Liquid refrigerant has to get from the foot of the condenser to the filter drier. Take the mouth of the condenser's last tube as the datum: x to the right, y to the back, z up.

That tube has a 4.85 mm bore and opens straight to the back. The drier's socket, bore 4.86 mm, has its mouth at x 56.5, y 16, z 97.5 and faces left. Both joints are brazed by torch and need 7 mm of overlap. The cabinet's back panel stands at y 23 at the datum's height and leans away above it. The condenser's return bends fill the space straight above the tube, out to y 18.

Pressure can reach about 18 bar in a hot kitchen. Neither end moves in use. The yearly number is 3,000.

Both sockets suit standard 4.76 mm refrigerant tube, so this is one piece of it in copper with a 0.75 mm wall. At 18 bar the wall sees about 5 MPa, which is little for copper.

The line runs back out of the condenser to y 16, turns right, climbs 97.5 mm and turns right again into the drier. Turning right first takes it clear of the return bends above. Its outside lies at y 18.4, about 4.8 mm from the back panel at the closest place.

All three bends have a radius of 10 mm, a little over two diameters, so one bending tool does them all. The riser stands 20 mm short of the drier's mouth. That leaves 17 mm straight at this end, 7 mm in the socket and 10 mm free. The condenser end has 13 mm straight, so neither bend enters a joint.

The model, in CadQuery:

```python
"""Liquid line, in the whole product's coordinates: the mouth of the condenser's last tube is at (-162.5, 93, 42.5), and the axes run as in the brief."""

import cadquery as cq

COPPER_WALL = 0.75
FIN_X = -175
FIN_Z = 130
TUBE_PITCH = 25
LEVELS = 8
HAIRPIN_END = 93
SOCKET = 7
HIGH_D = 4.76
HIGH_R = 10
LINE_Y = 109
DRIER_X = -106
DRIER_Z = 140
ROW_X, ROW_Z = FIN_X + TUBE_PITCH / 2, (LEVELS - 1) * TUBE_PITCH / 2
LIQUID_PATH = [(ROW_X, HAIRPIN_END - SOCKET, FIN_Z - ROW_Z), (ROW_X, LINE_Y, FIN_Z - ROW_Z), (DRIER_X - 20, LINE_Y, FIN_Z - ROW_Z),
               (DRIER_X - 20, LINE_Y, DRIER_Z), (DRIER_X + SOCKET, LINE_Y, DRIER_Z)]

path = cq.Wire.makePolygon([cq.Vector(*p) for p in LIQUID_PATH]).fillet(HIGH_R)

result = (
    cq.Workplane("ZX", origin=LIQUID_PATH[0])
    .circle(HIGH_D / 2)
    .circle(HIGH_D / 2 - COPPER_WALL)
    .sweep(path)
)
```
